Glue and solvent can fall through open slots in a machine's table, and the electrical plate stands right underneath. Please design the cover that keeps them off it.

Heights are from the floor. Two frame tubes run front to back, with their facing sides 600 apart and their sides reaching from 680 to 720. A cross tube closes the front between them. Measured from that tube's rear face, the electrical units and their wiring occupy the first 185 mm, and the wiring reaches up to 667. Other parts of the machine begin at 712, where a screw's end hangs down. A 4 mm signal cable comes down 260 behind the cross tube and must stay free.

The cover must hold a spill of 2 litres until someone wipes it out. It is never walked on or removed. 150 a year.

A flat sheet would only lead the spill to its edge, so this is a tray with its rim turned up. It is laser-cut from 1.5 mm DC01 and folded on all four sides.

It is 598 wide, 2 less than the distance between the tubes, and 240 deep. That covers the electrics with 55 to spare and stops 18 short of the cable. The underside lies at 670, 3 above the wiring. The rim is 20 high and ends at 690, so it overlaps the tubes' sides by 10, which is where it is welded. The parts overhead stay 22 above.

The full 600 would leave no play, and a welded frame can easily be a millimetre narrow, so the tray might not go in. The welds bridge the gap of 1 on each side.

At 598 wide it holds 595 x 237 x 18.5 mm inside the sheet, or 2.6 litres. The side flanges stop short of the corners so that the folds don't collide, and sealant closes the gaps. Welding four corners of thin sheet tight would warp it for no gain.

Sealed only there, the tray would let a spill that runs down a tube's side get behind the rim and drip on the electrics. So sealant also runs along the rim's top edge, against all three tubes.

The model, in build123d:

```python
"""Electrical roof. The origin is the middle of its underside, 670 above the floor and 120 behind the cross tube's rear face."""

from functools import cache
from build123d import *

TUBE = 40
SKIN = 1.5
FOLD = 1.5
PAN = 15
CROSS_X = 660
DRY_W = CROSS_X - 1.5 * TUBE
ROOF = (DRY_W - 2, 240, 20)  # leaves a gap of 1 at each side tube


def inside_of(points, t):
    """The line that lies t to the left of a bent line."""
    ways = [(Vector(b) - Vector(a)).normalized() for a, b in zip(points, points[1:])]
    normals = [Vector(-w.Y, w.X) for w in ways]
    return [Vector(p) + (a + b) * t / (1 + a.dot(b)) for p, a, b in zip(points, [normals[0], *normals], [*normals, normals[-1]])]


def fold(plane, points, length, t=SKIN, radius=FOLD):
    """Bent sheet, centred on the plane; the points run anticlockwise along its outside."""
    inner = inside_of(points, t)
    with BuildSketch(plane) as section:
        Polygon(*points, *[(p.X, p.Y) for p in reversed(inner)], align=None)
        for line, r in ((points, radius + t), (inner, radius)):
            fillet([v for v in section.vertices() if any((Vector(v) - Vector(p)).length < 0.001 for p in line[1:-1])], r)
    extrude(section.sketch, length / 2, both=True)


def channel(plane, width, depth, length, t=SKIN):
    fold(plane, [(-width / 2, depth), (-width / 2, 0), (width / 2, 0), (width / 2, depth)], length, t)


def pan(width, height, depth=PAN, t=SKIN):
    """A panel with four edges folded up from its face on z = 0."""
    channel(Plane.XZ, width, depth, height - 2 * (FOLD + t), t)
    channel(Plane.YZ, height, depth, width - 2 * (FOLD + t), t)


@cache
def make_electrical_roof():
    with BuildPart() as part:
        pan(*ROOF)  # its corners, and its rim against the three tubes, are shut with sealant, which is left undrawn
    return part.part


result = make_electrical_roof()
```
